At each corner of a mobile robot's base, two 2 mm outer panels meet edge to edge over an upright post. The panels have 5.5 mm holes 15 mm to each side of the seam, 26, 223 and 380 mm above the floor plate that the post stands on. The post also ties that floor plate to the outer edge of a 20 mm bridge plate, 226 mm above it, which takes the wheel's push: up to 3 kN reaches the post. A ledge plate lies 417 mm above the floor plate, and the wall of the wheel's housing stands 13 mm inside the panels. 400 are needed a year, for damp, dusty docks.

Flat bar does this job without any shaping. The 13 mm between panels and wheel housing allows 12 mm stock, and 12 mm is also enough for M5 threads straight through, so there are no loose nuts to lose when a panel is changed.

I saw S235 bar of 60 x 12 mm to 417 mm, so that it reaches from the floor plate to the ledge plate. Six threads stand in two columns 30 mm apart, one for each panel, which leaves 15 mm of bar outside each column. The bar is welded to the floor plate, and the bridge plate is welded to its inner face. The wheel's 3 kN on the section beside two threads, 50 × 12 mm, gives 5 MPa. It enters at the inner face, 6 mm off the middle, which adds 15 MPa of bending. The threads are tapped in a jig, because the panels' holes have little play, and masked when the frame is painted.

The part in CadQuery (millimetres):

```python
"""Skirt post. ."""

import cadquery as cq

SIDES = (-1, 1)

CLEARANCE = 80
PLATE = 20
LEDGE_Z = 525
FLOOR_Z = CLEARANCE + PLATE
LEDGE = 8
POST, POST_THICK, POST_PITCH = 60, 12, 30
SKIRT_SCREW_Z = (126, 323, 480)

height = LEDGE_Z - LEDGE - FLOOR_Z
screws = [z - FLOOR_Z for z in SKIRT_SCREW_Z]

bar = (
    cq.Workplane("XY")
    .box(POST_THICK, POST, height, centered=(True, True, False))
    .faces(">X")
    .workplane(origin=(0, 0, 0))
    .pushPoints([(side * POST_PITCH / 2, z) for side in SIDES for z in screws])
    .hole(5)
)

result = bar
```
